A lidar of 0.93 kg has to stand above a field robot's front, with a small camera of 0.26 kg below it. You're designing the upright between two welded plates.

Measure from the underside of the foot plate. That plate is 5 thick, 50 deep and 96 wide; the lidar's seat plate is 3 thick, 58 deep and 96 wide, with its underside at 199. Their rear edges line up. Two M5 screws hold the foot, 25 mm ahead of the rear edge and 24 either side of the middle, and the lidar's screw comes up through the seat from below, on the middle and 12 mm ahead of the rear edge. All three must be reached from the front. The camera's bracket is 92 wide before its powder coat and 40 high, and takes two M4 screws a side, 16 mm apart and 27 ahead of the rear edge. Its height, about 104, should be adjustable. Allow 5 g of shaking, outdoors. 30 a year.

Three screws have to be reached from the front, so the upright is a channel that is open that way. At 96 wide it would match both plates, but 2 mm walls would leave 92 between its sides. That is too tight for the 92 mm camera bracket: powder coat on the four faces, about 0.08 each, takes 0.3 that wouldn't be there. So the channel is 97 wide and leaves 93. Its sides stand 0.5 past the plates, and the bracket's screws draw up the 0.7 of play that is left. The sides are 40 deep, which carries the camera's screws at 27 with metal to spare.

Each side has a row of eleven 4.5 mm holes at 16 mm pitch. The bracket uses two neighbours, so the camera moves up or down in steps of 16. The lowest pair is of no use, as the bracket would reach 1 mm into the foot plate; that leaves nine heights, from 40 to 168.

Shaking is mild: 0.93 kg at 5 g is 46 N, and with a lever of 0.24 m that makes 11 N m. Camera, bracket, seat and the channel itself add 5, and the 16 N m bend it with 12 MPa beside the windows. Sideways each half bends by itself beside the tall window, but stays under 30 MPa; DC01 yields at 140 or more. So two windows, 62 wide, can go into the back with a 12 mm rung between them. They save about 0.15 kg.

DC01 folds cleanly and welds to the plates. One laser-cut blank with two folds needs no tooling. It is powder coated after welding.

The part in FreeCAD (millimetres):

```python
"""Mast. A channel with two windows in its back and rows of holes in its sides."""

import FreeCAD as App
import Part
from FreeCAD import Vector

THICK_SHEET = 2
PLATE = 3
CLEAR = {3: 3.4, 4: 4.5, 5: 5.5, 6: 6.6, 8: 9, 10: 11}
MAST_W = 97  # leaves room for the powder coat on the camera's bracket and in the channel
MAST_D = 40
MAST_H = 202
MAST_WINDOW = 62
MAST_RUNG = 44
MAST_HOLE_PITCH = 16
MAST_FOOT_T = 5
CAMERA_Z = 104


def bent_block(depth, width, height, x, z, radius):
    """A block with its front at x and its base at z, its two upright front edges rounded."""
    block = Part.makeBox(depth, width, height, Vector(x - depth, -width / 2, z))
    edges = [e for e in block.Edges
             if abs(e.CenterOfMass.x - x) < 0.01 and abs(abs(e.CenterOfMass.y) - width / 2) < 0.01
             and abs(e.CenterOfMass.z - z - height / 2) < 0.01]
    return block.makeFillet(radius, edges)


MAST_HOLES = [(-MAST_D + 13, CAMERA_Z + (k + 0.5) * MAST_HOLE_PITCH) for k in range(-6, 5)]

t = THICK_SHEET
height = MAST_H - MAST_FOOT_T - PLATE
outside = bent_block(MAST_D, MAST_W, height, 0, MAST_FOOT_T, 2 * t)
inside = bent_block(MAST_D, MAST_W - 2 * t, height + 2, -t, MAST_FOOT_T - 1, t)
channel = outside.cut(inside)

cutters = []
for low, high in ((14, MAST_RUNG - 6), (MAST_RUNG + 6, MAST_H - 16)):
    window = Part.makeBox(2 * t, MAST_WINDOW, high - low, Vector(-1.5 * t, -MAST_WINDOW / 2, low))
    corners = [e for e in window.Edges if abs(e.CenterOfMass.x + t / 2) < 0.01]
    cutters.append(window.makeFillet(3, corners))
for x, z in MAST_HOLES:
    cutters.append(Part.makeCylinder(CLEAR[4] / 2, MAST_W + 2, Vector(x, -MAST_W / 2 - 1, z), Vector(0, 1, 0)))

result = channel.cut(cutters)
Part.show(result)
```
